The turret of an 8 kg robot arm swings on the base and carries the shoulder, which puts 500 N m on it at rest and 1,500 N m at peak; 400 are needed a year. From the swing axis and the lower reducer's case face (z = 0), it takes that case (pilot 182 mm, eight M8 on 208), a 65 mm bearing at z = 45 to 52, a 47 mm tube seal below z = 90, and an upright motor at z = 90, 84 off the axis (pilot 110, four M8 on 145), which must lift out. The shoulder axis lies 170 forward at z = 358, with a like motor 20 to its near side and a reducer (pilot 154, sixteen M8 on 169) 32 to its far side; the turret also meets a stop pin at radius 208, carries two stop pads 122 from the shoulder axis, an M32 conduit fitting, an M6 harness clip, a fork bracket on its near side (four M8, 88 by 62 apart) and lifting eyes for 210 kg.

Two drives at right angles, shocks at the stops and a crane lift all meet in this piece. I cast it in ductile iron, which takes shock better than grey iron. It is sand-cast disc down, with a pack of two cores for the upper part.

A hollow pedestal carries the shoulder's load down into the disc, and a bowl with a 10 mm wall, 8.5 on the far side beside the upright motor, flares forward round it. The lifting eyes stand on two peaks, one on each side; the far one stands outside the wall on a web.

The shoulder's motor and reducer pilots face opposite ways. A 40 H7 passage is bored with the reducer's pilot, and the motor's pilot is set out from it. The cored grease room between them has a 6 mm chamfer, which leaves about 4 mm of iron behind the motor's screw holes instead of 2.5.

The front stop pad sits on a cast lug. The rear one gets only a machined seat with two M10 threads for a bolted block, so the way stays open for the upright motor.

CAD program (build123d, mm):

```python
"""Turret. z = 0 is the floor under the base, 142 below the lower reducer's case face; forward is -x, the near side -y. J1 is the swing axis, J2 the shoulder's."""

import math
from collections import namedtuple
from functools import cache
from build123d import *

V = Vector
X, Y, Z, ORIGIN = V(1, 0, 0), V(0, 1, 0), V(0, 0, 1), V(0, 0, 0)
ADD, CUT, KEEP = Mode.ADD, Mode.SUBTRACT, Mode.INTERSECT
Seat = namedtuple("Seat", "name at way size depth cored fit lead turn", defaults=(0, False, 0, 0))
Holes = namedtuple("Holes", "name spots way d depth kind", defaults=("drill",))
Groove = namedtuple("Groove", "name at way bore cord")


def facing(at, way):
    """The work plane at a point, looking along a direction."""
    across = Y if abs(way.X) > 0.5 else X
    return Plane(at, x_dir=across - way * across.dot(way), z_dir=way)


def polar(r, angle):
    return r * math.cos(math.radians(angle)), r * math.sin(math.radians(angle))


def spots(at, way, points):
    return [facing(at, way).from_local_coords(p) for p in points]


def circle_of(pcd, count, start=0):
    return [polar(pcd / 2, start + 360 * k / count) for k in range(count)]


def corners(w, h):
    return [(w / 2, h / 2), (-w / 2, h / 2), (-w / 2, -h / 2), (w / 2, -h / 2)]


SHOULDER_OFFSET = 170
SHOULDER_HEIGHT = 500
SHOULDER = V(-SHOULDER_OFFSET, 0, SHOULDER_HEIGHT)
STOCK = 3
DRAFT = 1.2
LEAD = 0.5
PLAY = 0.02
SEAL_LEAD = 1
PITCH = {3: 0.5, 4: 0.7, 5: 0.8, 6: 1, 8: 1.25, 10: 1.5, 12: 1.75}
GROOVES = {1: (0.75, 1.3), 1.5: (1.1, 2), 2: (1.5, 2.65)}  # an O-ring's cord: its groove's depth and width
ZERO_GAUGE = 6


def zero_notch(at, way, length=22, upright=False, depth=5):
    """One of a pair across a joint: at the axis' zero a gauge slides into both."""
    size = (ZERO_GAUGE, length) if upright else (length, ZERO_GAUGE)
    return Seat("zero notch", at - way * depth, way, (*size, ZERO_GAUGE / 2), depth)


Servo = namedtuple("Servo", "frame corner flange pilot spigot pcd screw shaft reach collar length brake encoder cap key")
SERVO_1500 = Servo(130, 165, 12, 110, 5, 145, 8, 22, 40, 6, 185, 34, 30, 88, (6, 25))
SERVO_1000 = SERVO_1500._replace(length=170)
Cycloid = namedtuple("Cycloid", "d flange bolts screw spigot back body front carrier face out_bolts out_screw dowel seal")
RV_50C = Cycloid(222, 22, circle_of(208, 8, 22.5), 8, 182, 14, 193, 44, 176, 52, circle_of(140, 9, 20), 10, (70, 0), 102)
RV_60N = Cycloid(183, 24, circle_of(169, 16, 11.25), 8, 154, 22, 154, 38, 136, 48, circle_of(96, 6, 30), 12, (48, 0), 62)
BEARING_6810 = (50, 65, 7)
INPUT_SEAL = (38, 50, 7)
TUBE_SEAL = (36, 47, 7)
TURRET_CLIP = (30, 40, 6)
CONDUIT_THREAD = 32
J1_PINION = (1.5, 22, 16)
J1_GEAR = (1.5, 90, 14)
J1_CENTRES = J1_GEAR[0] * (J1_GEAR[1] + J1_PINION[1]) / 2
DECK_TOP = 90
J1_ZERO = V(-60, 160, 0)
MOTOR_FACE = -20
CASE_SEAT = 32
HOUSING_END = 70
GREASE_GAP = 4  # behind the reducer's case


def motor_seat(at, way, face, turn=0):
    """Face, pilot, seal seat and threads for a frame 130 servo."""
    m, pilot = SERVO_1500, SERVO_1500.spigot + 1
    return [
        Seat("motor face", at, way, face, STOCK + 1),
        Seat("motor pilot", at - way * pilot, way, m.pilot, pilot, 0, True, LEAD),
        Seat("input seal seat", at - way * (pilot + INPUT_SEAL[2]), way, INPUT_SEAL[1], INPUT_SEAL[2], 0, True, LEAD),
        Holes("motor screws", spots(at, way, circle_of(m.pcd, 4, 45 + turn)), way, m.screw, 15, "tap"),
    ]


def joint_seats(at, rv, rim, rim_stock=STOCK):
    """A joint housing: the servo on its near side, the reducer's case on its far side. The input passage is finished with the case's pilot, and the motor's pilot is centred on it."""
    return [
        *motor_seat(at + Y * MOTOR_FACE, -Y, (142, 142, 12)),
        Seat("housing rim", at + Y * HOUSING_END, Y, rim, rim_stock + 1, rv.d - 10),
        Seat("case recess", at + Y * CASE_SEAT, Y, rv.d + 2, HOUSING_END - CASE_SEAT, rv.spigot - 10, False, LEAD),
        Seat("case pilot", at + Y * (CASE_SEAT - rv.back - GREASE_GAP), Y, rv.spigot, rv.back + GREASE_GAP, rv.spigot - 12, True, SEAL_LEAD),
        Seat("input passage", at + Y * (MOTOR_FACE - STOCK - 1), Y, 40, STOCK + 2 - MOTOR_FACE, 0, True),
        Holes("case screws", spots(at + Y * CASE_SEAT, Y, rv.bolts), Y, rv.screw, 18, "tap"),
        zero_notch(at + V(rv.d / 2 + 5, HOUSING_END, 0), Y),
    ]


def grease_port(at, way, depth):
    """A plug's thread; through a thick wall the tap drill goes on as the grease way."""
    return [Holes("grease port", [at], way, 8, depth, "tap")] if depth < 20 else [*grease_port(at, way, 11), Holes("grease way", [at], way, 8 - PITCH[8], depth)]


DISC_D, DISC_UNDER, DISC_EDGE, DISC_TOP, FLOOR_UNDER, FLOOR_TOP = 378, 215, 230, 242, 219, 232
BOWL = [(228, -170), (280, -173), (335, -189), (390, -217), (450, -254)]  # height, and x of the flared front
BOWL_R, BOWL_WALL, BOWL_FLAT = 170, 10, -130
PEAKS = [V(-14, -121, 447), V(-14, 208, 432)]  # eyes for a two-leg sling; the far one stands outside the lower arm's sweep however its ring is turned
SCOOP = [(-290, 470), (-250, 428), (-222, 401), (-192, 380), (-155, 371), (-107, 381), (-66, 408), (-28, 452)]
WALL_TOP = [(2, 460), (4, 411), (76, 364), (78, 262), (200, 262), (200, 460)]
SIDE_PAD, SIDE_PAD_SIZE = V(-15, -152, 328), (110, 88, 12)
LUG_D, PEDESTAL = 208, [(-150, 228), (-70, 228), (-70, 480), (-236, 480), (-246, 455)]
J2_STOP_R = 122
J2_STOP_ANGLES = (125, -90)
STOP_PAD = (40, 30, 25)
PAD_BOLTS = [(-11, 0), (11, 0)]
PAD_SEAT = 39
PAD_Y = 49
J2_PADS = [Plane(Pos(SHOULDER) * Rot(0, -angle, 0) * facing(V(-side * PAD_SEAT, PAD_Y, J2_STOP_R), X * side).location) for angle, side in zip(J2_STOP_ANGLES, (1, -1))]
FRONT_STOP = [(88, PAD_SEAT), (138, PAD_SEAT), (138, 52), (112, 104), (88, 104)]
REAR_STOP, REAR_STOP_BOLTS, REAR_LEDGE = (40, 60, 42), [(0, 0), (0, -20)], 12  # bolted on, so that the J1 motor lifts out
J2_REAR_STOP = SHOULDER + V(98, PAD_Y, -PAD_SEAT - REAR_STOP[1] / 2)
J1_MOTOR_ANGLE = 74
J1_MOTOR = V(*polar(J1_CENTRES, J1_MOTOR_ANGLE), FLOOR_TOP)
J1_MOTOR_BOSSES = spots(J1_MOTOR, Z, circle_of(SERVO_1000.pcd, 4, 45 + J1_MOTOR_ANGLE))
J1_CASE_SEAT, J1_BEARING_Z, J1_FLOAT = DECK_TOP + RV_50C.face, 187, 0.5  # the upper bearing slides in its seat
TURRET_GLAND = V(-118, HOUSING_END, 366)
J1_GREASE = V(0, -68, FLOOR_TOP)
CLIP_ANGLE, CLIP_HEIGHT, CLIP_POST = -45, 280, (16, 24, 4)  # the harness is held over the J1 tube
J2_GREASE = SHOULDER + V(0, -16, 78)
TURRET_CUTS = [
    Seat("reducer face", Z * J1_CASE_SEAT, -Z, 244, STOCK + 1, 168),
    Seat("case pilot", Z * (J1_CASE_SEAT + 16), -Z, RV_50C.spigot, 16, 168, True, SEAL_LEAD),
    Seat("gear room", Z * (J1_BEARING_Z - 1), -Z, 146, 30, 0),
    Seat("centre bearing seat", Z * (J1_BEARING_Z + BEARING_6810[2] + J1_FLOAT), -Z, BEARING_6810[1] + PLAY, BEARING_6810[2] + J1_FLOAT + 1, 0, True, LEAD),
    Seat("bearing relief", Z * (J1_BEARING_Z + BEARING_6810[2] + 2), -Z, 60, 2),
    Seat("tube passage", Z * (FLOOR_TOP + STOCK + 1), -Z, 40, 41, 0, True),  # the J1 motor's pilot is set out from it
    Holes("case screws", spots(Z * J1_CASE_SEAT, -Z, RV_50C.bolts), -Z, 8, 16, "tap"),
    zero_notch(J1_ZERO + V(0, 8, DISC_UNDER), -Z, 36, upright=True, depth=3),
    *motor_seat(J1_MOTOR, Z, 124, J1_MOTOR_ANGLE),
    *[Seat("motor boss", p, Z, 26, STOCK + 1) for p in J1_MOTOR_BOSSES],
    Seat("tube pad", Z * FLOOR_TOP, Z, 72, STOCK + 1),
    Seat("tube seal seat", Z * (FLOOR_TOP - TUBE_SEAL[2]), Z, TUBE_SEAL[1], TUBE_SEAL[2], 0, True, LEAD),
    Seat("pinion pocket", J1_MOTOR - Z * 70, Z, 40, 57),
    Seat("plug seat", J1_GREASE, Z, 26, STOCK + 1),
    *grease_port(J1_GREASE, Z, 16),
    Holes("harness clip", [V(*polar(TURRET_CLIP[1] + CLIP_POST[0], CLIP_ANGLE), CLIP_HEIGHT)], V(polar(1, CLIP_ANGLE)), TURRET_CLIP[2], CLIP_POST[0] + 2, "tap"),
    *[Seat("eye bolt seat", p, Z, 60, 8) for p in PEAKS],
    Holes("eye bolts", PEAKS, Z, 12, 24, "tap"),
    *joint_seats(SHOULDER, RV_60N, LUG_D + 1),
    Seat("plug seat", J2_GREASE, -Y, 16, 8),
    *grease_port(J2_GREASE, -Y, CASE_SEAT - RV_60N.back - J2_GREASE.Y),
    Seat("side pad", SIDE_PAD, -Y, (120, 98, 12), STOCK + 1),
    Holes("fork bracket threads", spots(SIDE_PAD, -Y, corners(88, 62)), -Y, 8, 14, "tap"),
    Seat("gland seat", TURRET_GLAND, Y, CONDUIT_THREAD + 22, STOCK + 1),
    Holes("conduit fitting", [TURRET_GLAND], Y, CONDUIT_THREAD, 16, "tap"),
    Holes("front pad screws", [J2_PADS[0].from_local_coords(p) for p in PAD_BOLTS], J2_PADS[0].z_dir, 5, 10, "tap"),
    Seat("rear stop seat", J2_REAR_STOP + Z * 2, X, (REAR_STOP[0] + 22, REAR_STOP[1] + 4, 10), REAR_LEDGE + 1),
    Holes("rear stop screws", spots(J2_REAR_STOP, X, REAR_STOP_BOLTS), X, 10, 20.5, "tap"),
    Seat("gate", V(0, DISC_D / 2, 210), Y, (70, 54, 10), 37),
]


def outline(size):
    """A circle, or a rectangle (width, height, corner radius)."""
    with BuildSketch() as sketch:
        if not isinstance(size, tuple):
            Circle(size / 2)
        elif not size[2]:
            Rectangle(*size[:2])
        elif size[2] >= min(size[:2]) / 2:
            SlotOverall(max(size[:2]), min(size[:2]), rotation=90 * (size[1] > size[0]))
        else:
            RectangleRounded(*size)
    return sketch.sketch.face()


def polygon(points, radius=0):
    face = Face(Wire.make_polygon(points))
    face = face if face.normal_at().Z > 0 else Face(Wire.make_polygon(points[::-1]))
    return face.fillet_2d(radius, face.vertices()) if radius else face


def pad(at, way, shape, height, mode=ADD, draft=0):
    """Extrudes a face or an outline from a work plane."""
    face = shape if isinstance(shape, Face) else outline(shape)
    if draft and not isinstance(shape, (Face, tuple)):
        return spin([(0, 0), (shape, 0), (shape - 2 * height * math.tan(math.radians(draft)), height), (0, height)], at, way, mode)
    return extrude(facing(at, way) * face, height, dir=way, taper=draft, mode=mode)


def spin(profile, at=ORIGIN, way=Z, mode=ADD):
    """Revolves a section of (diameter, height) points."""
    plane = facing(at, way)
    return revolve(Face(Wire.make_polygon([plane.from_local_coords((d / 2, 0, z)) for d, z in chamfered(profile)])), Axis(at, way), mode=mode)


def chamfered(profile):
    """A section's points, with a chamfer at each corner that has a third size."""
    out = []
    for k, (d, z, *size) in enumerate(profile):
        for e, w, *_ in (profile[k - 1], profile[(k + 1) % len(profile)]) if size else ():
            share = size[0] / math.hypot((e - d) / 2, w - z)
            out.append((d + (e - d) * share, z + (w - z) * share))
        out += [] if size else [(d, z)]
    return out


def ring(bore, d, z0, z1):
    return [(bore, z0), (d, z0), (d, z1), (bore, z1)]


def pilot_drill(holes):
    """Diameter and depth of the drill that goes ahead of a tap or reamer."""
    pitch = PITCH.get(holes.d, 1.5)
    return {"drill": (holes.d, holes.depth), "ream": (holes.d - 0.1, holes.depth + 1), "tap": (holes.d - pitch, holes.depth + 2 * pitch)}[holes.kind]


def machine(cuts):
    """Cuts a list of seats, grooves and holes into the piece."""
    seats, holes = [], []
    for cut in cuts:
        if isinstance(cut, Holes):
            d, depth = pilot_drill(cut)
            hole = spin([(0, 0), (cut.d, 0), *([(cut.d, -cut.depth), (d, -cut.depth), (d, -depth)] if cut.kind == "tap" else [(cut.d, -depth)]), (0, -depth)], mode=Mode.PRIVATE)
            holes += [facing(p, cut.way) * hole for p in cut.spots]
        elif isinstance(cut, Groove):
            (depth, width), middle = GROOVES[cut.cord], cut.bore + cut.cord
            seats.append(spin(ring(middle - width, middle + width, -depth, 0), cut.at, cut.way, Mode.PRIVATE))
        elif cut.lead:
            seats.append(spin([(0, 0), (cut.size, 0), (cut.size, cut.depth - cut.lead), (cut.size + 2 * cut.lead, cut.depth), (0, cut.depth)], cut.at, cut.way, Mode.PRIVATE))
        else:
            seats.append(pad(cut.at, cut.way, Rot(0, 0, cut.turn) * outline(cut.size), cut.depth, Mode.PRIVATE))
    for tools in filter(None, (seats, holes)):
        add(tools, mode=CUT)


def side_view(face, y0, y1, mode=ADD):
    """Extrudes a face drawn in (x, z) from y0 to y1."""
    return pad(Y * y1, -Y, face, y1 - y0, mode)


def blend(part, radius):
    """Fillets the seam that the last feature made."""
    fillet(part.edges(Select.NEW), radius)


def edges_at(part, axis, value):
    return [e for e in part.edges() if all(abs((e @ t).dot(axis) - value) < 0.01 for t in (0, 0.3, 0.6, 1))]


def bowl(inset=0):
    """The turret's wall: round behind, flat on the near side, flaring forward under the shoulder."""
    with BuildPart() as wall:
        for z, front in BOWL:
            with BuildSketch(Plane.XY.offset(z)):
                with Locations(((front + BOWL_R) / 2, 0)):
                    Ellipse((BOWL_R - front) / 2 - inset, BOWL_R - inset - 1)
        loft()
        split(bisect_by=facing(Y * (BOWL_FLAT + inset), Y))
        fillet([e for e in edges_at(wall, Y, BOWL_FLAT + inset) if e.center().X < -100], 40 - inset)
    return wall.part


def turret_wall():
    with BuildPart() as far_wall:
        spin(ring(327, 344, BOWL[0][0], PEAKS[1].Z))
        side_view(polygon([(-76, 220), (-76, 334), (-30, 440), (96, 440), (96, 220)]), 20, 200, KEEP)
    with BuildPart() as wall:
        add(bowl())
        add(bowl(BOWL_WALL), mode=CUT)
        scoop = Edge.make_spline([V(p) for p in SCOOP])
        side_view(Face(Wire([scoop, *Wire.make_polygon([SCOOP[-1], (SCOOP[-1][0], SCOOP[0][1]), SCOOP[0]], close=False).edges()])), -200, 20, CUT)
        side_view(polygon([(-330, 334), (-60, 334), (-60, 220), (84, 220), (84, 480), (-330, 480)]), 20, 200, CUT)
        add(far_wall.part)
        side_view(polygon(WALL_TOP, 8), -200, 200, CUT)
        pad(-X * 300, X, polygon([(50, 470), (50, 392), (-20, 392), (-82, 372), (-140, 372), (-140, 470)], 20), 140, CUT)  # blunt lip
        pad(SIDE_PAD + Y * 24, -Y, SIDE_PAD_SIZE, 24 + STOCK, draft=4)
        blend(wall, 4)
    return wall.part


def pedestal():
    with BuildPart() as post:
        side_view(polygon(PEDESTAL), -14, HOUSING_END - 2)
        fillet([e for e in post.edges() if e.length > 200 and e.center().X < -150], 16)
    return post.part


def shoulder_lug():
    with BuildPart() as lug:
        spin([(0, -17), (150, -17), (LUG_D, -2), (LUG_D, HOUSING_END + STOCK), (0, HOUSING_END + STOCK)], SHOULDER, Y)
        fillet(edges_at(lug, Y, -2), 16)
        pad(SHOULDER + Y * 4, -Y, (139, 139, 22), 4 - MOTOR_FACE + STOCK)
        blend(lug, 5)
        pad(J2_GREASE + Y * 14, -Y, 22, 14 + STOCK)
        pad(SHOULDER - Z * 5, Z, polygon([(-60, -19), (-82, -19), (-103, -3), (-103, 16), (-60, 16)], 4), 10)  # rib
        side_view(Pos(SHOULDER.X, SHOULDER.Z) * Rot(0, 0, 90 + J2_STOP_ANGLES[0]) * polygon(FRONT_STOP, 2), PAD_Y - STOP_PAD[0] / 2 - 1, HOUSING_END - 1)
        pad(J2_REAR_STOP + V(REAR_LEDGE, -1, -12), -X, (REAR_STOP[0] - 2, REAR_STOP[1] + 12, 4), 44)
    return lug.part


@cache
def turret_casting():
    with BuildPart() as turret:
        add(pedestal())
        side_view(polygon([(-132, 238), (-60, 238), (-60, 460), (-150, 460), (-211, 422)], 8), -5, HOUSING_END - 11, CUT)
        add(shoulder_lug())
        for peak in PEAKS:
            spin([(0, -62), (6, -62), (29, -36), (29, STOCK + 2), (0, STOCK + 2)], peak)
        pad(PEAKS[1] - X * 8, X, polygon([(-42, -120), (4, -56), (4, -2), (-42, -2)]), 16)  # web to the far wall
        pad(-X * 115, X, polygon([(-10, 228), (-30, 228), (-30, 400), (-10, 428)]), 10)  # rib on the pedestal
        pad(V(*polar(TURRET_CLIP[1] + CLIP_POST[0] / 2, CLIP_ANGLE), FLOOR_TOP - 4), Z, Rot(0, 0, CLIP_ANGLE) * outline(CLIP_POST), CLIP_HEIGHT - FLOOR_TOP + 14)
        pad(V(152, 0, DISC_EDGE - 2), Z, (58, 104, 16), 72, draft=2)
        fillet(edges_at(turret, Z, DISC_EDGE + 70), 5)
        pad(V(142, 0, DISC_EDGE - 2), Z, (60, 86, 8), 64, CUT)
        spin([(0, FLOOR_UNDER), (330, FLOOR_UNDER), (336, DISC_UNDER), (DISC_D, DISC_UNDER), (DISC_D - 1, DISC_EDGE, 2), (DISC_D - 12, DISC_EDGE),
              (DISC_D - 14, DISC_TOP, 3), (326, DISC_TOP), (314, FLOOR_TOP - STOCK), (0, FLOOR_TOP - STOCK)])
        pad(V(-200, 0, DISC_UNDER), Z, (42, 24, 4), 17, draft=DRAFT)  # J1 stop dog
        pad(V(0, DISC_D / 2 - 3, DISC_UNDER), Z, (50, 12, 0), 12, draft=DRAFT)
        low = J1_CASE_SEAT - STOCK
        spin([(176, low), (200, low), (204, FLOOR_UNDER + 1), (172, FLOOR_UNDER + 1)])
        blend(turret, 5)
        for p in spots(Z * (FLOOR_UNDER + 1), Z, RV_50C.bolts):
            pad(p, -Z, 24, FLOOR_UNDER + 1 - low, draft=DRAFT)
        pad(Z * (FLOOR_UNDER + 1), -Z, 82, FLOOR_UNDER + 2 + STOCK - J1_BEARING_Z, draft=2)
        blend(turret, 5)
        pad(J1_MOTOR - Z * 12, -Z, 62, 61, draft=2)
        for p in J1_MOTOR_BOSSES:
            pad(p - Z * 12, -Z, 22, 12, draft=5)
        for p, d in ((Z * FLOOR_TOP, 64), (J1_MOTOR, 122), *((p, 22) for p in (J1_GREASE, *J1_MOTOR_BOSSES))):
            pad(p - Z * 4, Z, d, STOCK + 4)
        pad(TURRET_GLAND - Y * 3, Y, CONDUIT_THREAD + 16, STOCK + 3)
        add(turret_wall())
        fillet([e for e in edges_at(turret, Z, DISC_TOP) if e.geom_type == GeomType.BSPLINE and e.center().X < -100 and e.center().Y < 0], 3)
        spin([(0, 0), (144, 0, 6), (148, CASE_SEAT + STOCK), (177, CASE_SEAT + STOCK), (179, 80), (0, 80)], SHOULDER, Y, CUT)  # its chamfer keeps the motor's screw holes blind
    return turret.part


way = next(cut for cut in TURRET_CUTS if cut.name == "grease way")
with BuildPart() as turret:
    add(turret_casting())
    machine(TURRET_CUTS)
    spin([(0, way.depth), (way.d, way.depth), (0, way.depth + 0.3 * way.d)], J2_GREASE, Y, CUT)  # the drill's point, open to the reducer's pilot

result = turret.part
```
